- Job: the foot under one corner of a robot workstation. It stands on a workshop floor, carries a levelling spindle and is anchored.
- Datum: the spindle's axis, at floor level.
- Spindle: M20 threaded rod, pitch 2.5, upright. It ends just above the floor, so the foot carries it.
- Anchor: one M16 floor anchor, 90 mm outward of the spindle, where it can be reached past the cabinet's edge at 70 mm.
- Where the floor doesn't suit that anchor, two M10 anchors on the same line, 66 mm apart.
- Load through the spindle: 3.2 kN down, 1 kN up when the arm swings.
- Environment: indoors, floor mopped wet.
- 400 a year.

The foot has to spread a spindle's load and hold it down from an anchor 90 mm away, so it is a small lever. A flat plate does this: 10 mm S235, laser cut, with its M20 hole tapped, tumbled, and zinc plated against the wet floor.

Ten millimetres give the spindle nearly four turns of thread. The plate is 100 x 150 mm and reaches 35 mm behind the spindle and 115 in front, which leaves 16 mm of steel outside the 18 mm anchor hole. On the floor it presses with 3200 / 15 000 = 0.2 MPa on average.

The weakest section runs through the anchor hole and the two 12 mm holes beside it: 100 - 18 - 24 = 58 mm. A pull of 1 kN at 90 mm gives 90 000 / (58 x 10² / 6) = 93 MPa, well inside S235's 235.

CAD program (build123d, mm):

```python
"""Foot plate."""

from build123d import *

PLATE = 10
FOOT_PLATE = (100, 150)
FOOT_EDGE = 115
ANCHOR = 18
ANCHOR_OUT = 90
SIDE_HOLE = 12
SIDE_PITCH = 66
SPINDLE = 20
DOWN = (Align.CENTER, Align.CENTER, Align.MAX)


def drill(places, d, depth):
    """Holes along -z of each place, in the part that is being built."""
    with Locations(*places):
        Cylinder(d / 2, depth, align=DOWN, mode=Mode.SUBTRACT)


with BuildPart() as plate:
    with BuildSketch():
        with Locations((0, FOOT_EDGE - FOOT_PLATE[1] / 2)):
            RectangleRounded(*FOOT_PLATE, 3)
    extrude(amount=PLATE)
    drill([Pos(0, 0, PLATE)], SPINDLE, PLATE)
    drill([Pos(0, ANCHOR_OUT, PLATE)], ANCHOR, PLATE)
    drill([Pos(u * SIDE_PITCH / 2, ANCHOR_OUT, PLATE) for u in (-1, 1)], SIDE_HOLE, PLATE)

result = plate.part
```
